Low on the front of a robot's white plastic skirt there is an opening that needs a neat cover. Take the opening's middle, on the skirt's outer face, as datum.

- The opening is 64 wide and 20 high, with 6 mm corners, in a 3 mm wall.
- The wall is slightly curved: it falls back about 0.5 mm at 38 mm to either side. It also leans: 16 mm up it lies about 0.4 mm farther back, and 16 mm down as much farther forward.
- The cover is pushed in from outside by hand and stays put when the robot is wiped down or brushed by shoes.
- No screws or tools, and nothing loose inside.
- Behind the wall 25 mm are free.
- It should hide the routed edge all round and offer no sharp corner.
- It is painted to match the skirt.

We need 60 a year.

Sixty small covers with a curved back and built-in springs suit nylon powder printing: no tool, and PA12 bends without cracking. It is sanded and painted afterwards.

The face is 76 x 32, so it laps the edge by 6 all round. It stands 4 mm proud with a 2.5 mm rounded rim, and its back follows the skirt's curve at 0.15 mm.

A hollow spigot, 63.6 x 19.4 with 2 mm walls and 5.7 mm corners, fills the opening with 0.2 to spare at each end and 0.3 above and below. It takes knocks from every side, so the catches needn't. With a spigot that ends short of the opening's ends, only the springs stop the cover there: a few newtons shift it 0.6 mm, the far catch lets go, and a shoe can brush the cover off. With this one the cover shifts 0.2 mm at most, and the far catch keeps 0.4. An 8 mm gap at each end leaves the catch free to spring; the rounded corners beside it bear on the opening.

There is one catch at each end, 6 mm wide. Its 1.1 mm leg runs inward and folds back like a hairpin, which gives more spring length than a straight leg of that depth. The sloped nose slides in and a square shoulder snaps behind the wall, holding 0.6 mm. The springs reach less than 9 mm behind the wall, well inside the free 25.

CAD program (build123d, mm):

```python
"""Hem cover. The origin is the robot's middle at floor level: the opening's middle, on the skirt's outer face, lies at y = 211.7, z = 243.
+y points out of the skirt and z up. The tables describe the robot's whole body; the skirt is its lowest part."""

import functools
import math
from build123d import *

TORSO = [(190, 220, 213, 3), (300, 216, 210, 2.9), (370, 213, 204, 2.8), (435, 204, 196, 2.7), (500, 189, 185, 2.6), (565, 174, 171, 2.6), (635, 163, 155, 2.6),
         (700, 154, 140, 2.6), (760, 151, 130, 2.6), (840, 151, 127, 2.6), (960, 151, 127, 2.6), (1020, 157, 126, 2.6), (1080, 166, 123, 2.6), (1145, 176, 113, 2.6),
         (1176, 179, 104, 2.6), (1191, 176, 98, 2.55), (1205, 167, 91, 2.5), (1220, 152, 82, 2.4), (1234, 129, 72, 2.3), (1248, 99, 60, 2.2), (1262, 62, 43, 2.1), (1270, 38, 31, 2)]
UPPER_ARM = [(500, 0, 70), (725, 0, 70), (745, 4, 70), (790, 33, 78), (840, 60, 84), (960, 60, 84), (1000, 54, 83), (1058, 40, 80), (1117, 14, 70), (1152, 0, 58), (1300, 0, 58)]
WALL, LEAN = 3, 0.055  # lean: the draft where the shells part
HEM_COVER, HEM_COVER_Z, HEM_WINDOW = (76, 32, 12), 243, (64, 20, 6)
BACK = Plane.ZX.rotated((0, -90, 0))  # faces +y; its x runs along -x and its y along z


def through(rows, u):
    """The row at u, on curves that pass through all rows and never overshoot them."""
    k = max(0, min(len(rows) - 2, sum(r[0] <= u for r in rows) - 1))

    def rate(j, i):
        j = max(0, min(len(rows) - 2, j))
        return (rows[j + 1][i] - rows[j][i]) / (rows[j + 1][0] - rows[j][0])

    def slope(j, i):
        p, q = rate(j - 1, i), rate(j, i)
        return 2 * p * q / (p + q) if p * q > 0 else 0

    h = rows[k + 1][0] - rows[k][0]
    t = (u - rows[k][0]) / h
    return [(1 + 2 * t) * (1 - t) ** 2 * rows[k][i] + t * (1 - t) ** 2 * h * slope(k, i) + t * t * (3 - 2 * t) * rows[k + 1][i] + t * t * (t - 1) * h * slope(k + 1, i) for i in range(1, len(rows[0]))]


@functools.cache
def girth(z):
    return through(TORSO, z), through(UPPER_ARM, z)


def skin(turn, z, arm):
    """The point of the body's skin at that height, turned so far from +x toward +y; arm: with the upper arm."""
    (a, b, n), (rise, half) = girth(z)
    c, s = math.cos(turn), math.sin(turn)
    r = (abs(c) ** n + abs(s) ** n) ** (1 / n)
    y = b * s / r
    swell = rise * max(0, 1 - abs(y / half) ** 3) ** 2 if arm else 0
    return Vector((a - LEAN * (math.hypot(y, 15) if arm else y)) * c / r + swell, y, z)


def under(turn, z, depth, arm=False):
    """The point at height z that lies depth under the skin, measured square to it."""

    def sunk(h):
        p = skin(turn, h, arm)
        return p - (skin(turn + 1e-4, h, arm) - p).cross(skin(turn, h + 0.05, arm) - p).normalized() * depth

    h = z
    for _ in range(3 if depth else 0):
        p = sunk(h)
        h += (z - p.Z) * 0.1 / (sunk(h + 0.1).Z - p.Z)
    p = sunk(h)
    return p.X, p.Y, z


def levels(low, high, step):
    """Heights at even steps along the outline: a loft through uneven sections bulges."""
    run, heights = [0], [low + (high - low) * k / 400 for k in range(401)]
    for p, q in zip(heights, heights[1:]):
        run.append(run[-1] + math.hypot(q - p, 1.5 * (girth(q)[0][0] - girth(p)[0][0])))
    count = max(round(run[-1] / step), 4)
    return [through(list(zip(run, heights)), run[-1] * k / count)[0] for k in range(count + 1)]


def section(points):
    return Wire([Edge.make_spline(points, parameters=list(range(len(points)))), Edge.make_line(points[-1], points[0])])


def half_section(z, depth):
    return [(x, y if 0 < k < 24 else 0, z) for k in range(25) for x, y, _ in [under(math.pi * k / 24, z, depth)]]


SKIRT_LEVELS = (200, 490, 22)


@functools.cache
def half_body(low, high, step, depth=0):
    """The half of the body toward +y."""
    return Solid.make_loft([section(half_section(z, depth)) for z in levels(low, high, step)])


face = girth(HEM_COVER_Z)[0][1]
hook, catch = HEM_WINDOW[0] / 2 - 0.2, face - WALL - 0.6
with BuildPart() as cover:
    with BuildSketch(BACK.offset(face - 2)):
        with Locations((0, HEM_COVER_Z)):
            RectangleRounded(*HEM_COVER)
    extrude(amount=6)
    fillet(cover.edges().group_by(Axis.Y)[-1], 2.5)
    add(half_body(*SKIRT_LEVELS, -0.15), mode=Mode.SUBTRACT)
    with BuildSketch(BACK.offset(face + 1)):  # spigot that fills the window, with a gap at each end for the catch
        with Locations((0, HEM_COVER_Z)):
            RectangleRounded(HEM_WINDOW[0] - 0.4, HEM_WINDOW[1] - 0.6, HEM_WINDOW[2] - 0.3)
            RectangleRounded(HEM_WINDOW[0] - 4.4, HEM_WINDOW[1] - 4.6, HEM_WINDOW[2] - 2.3, mode=Mode.SUBTRACT)
            Rectangle(HEM_WINDOW[0], 8, mode=Mode.SUBTRACT)
    extrude(amount=-WALL - 1)
    with BuildSketch(Plane.XY.offset(HEM_COVER_Z)):  # two catches, each on a hairpin spring
        Polygon((hook - 3.2, face + 1), (hook - 3.2, catch - 8), (hook - 1, catch - 8), (hook - 1, catch - 4), (hook + 0.8, catch - 0.6), (hook + 0.8, catch), (hook, catch), (hook, face - 0.8),
                (hook - 1.1, face - 0.8), (hook - 1.1, catch - 2), (hook - 2.1, catch - 4), (hook - 2.1, face + 1), align=None)
        mirror(about=Plane.YZ)
    extrude(amount=3, both=True)

result = cover.part
```
